On each side of a tow tractor's battery bay, a drop-in retainer stops the 380 kg battery from sliding out; its two tabs, each 50 mm wide and 10 mm thick, centred 90 mm either side of the battery's middle, pass through the 8 mm steel floor and reach 55 mm below its top face. The chassis side plate, whose top edge is level with the floor's top face, backs the tabs on the outside, and this part must back them on the inside, 11 mm from that plate, when the battery pushes outwards with up to 1,400 N at 82 mm above the floor's top face. It becomes part of the welded, painted steel chassis, and 300 are needed a year.

The retainer tips over the side plate's top edge, so its tab tips press inwards with 1,400 x 82/55 = 2,090 N. A plain bar under the floor can take that: S235, because it is welded to a steel chassis, laser-cut from 10 mm plate with no bends or holes.

It is 265 mm long. The tabs' outer edges are 230 mm apart, so one piece backs both and runs 17.5 mm past each. It hangs 47 mm below the floor's underside, level with the tab tips, where the force acts.

At the weld the bending stress in the bar is 2,090 x 47 / (265 x 10²/6) = 22 MPa. Even if only the two tab widths carried it, it would be about 60 MPa. The weld must hold both faces of the bar: a fillet of 4 mm throat along the inner face alone would see 2,090 x 47 / (265 x 4²/6) = 139 MPa, with its root in tension. So a second such fillet, 120 mm long, runs along the outer face between the two tabs, clear of both, and is laid before the side plate closes the gap. It then carries about 2,090 x 47 / 10 = 9,800 N, or 20 MPa. The 11 mm gap leaves a 10 mm tab 1 mm of play, enough for a painted retainer to drop in by hand.

The model, in CadQuery:

```python
"""Retainer cheek. Under the floor, a retainer's tabs stand between it and the side plate. Z = 0 is the floor's underside, 8 mm below its top face."""

import cadquery as cq

WALL_T = 8
RETAINER_T = 10
RETAINER_W = 265
TAB_DEEP = 55

result = cq.Workplane("XY").rect(RETAINER_W, RETAINER_T).extrude(WALL_T - TAB_DEEP)
```
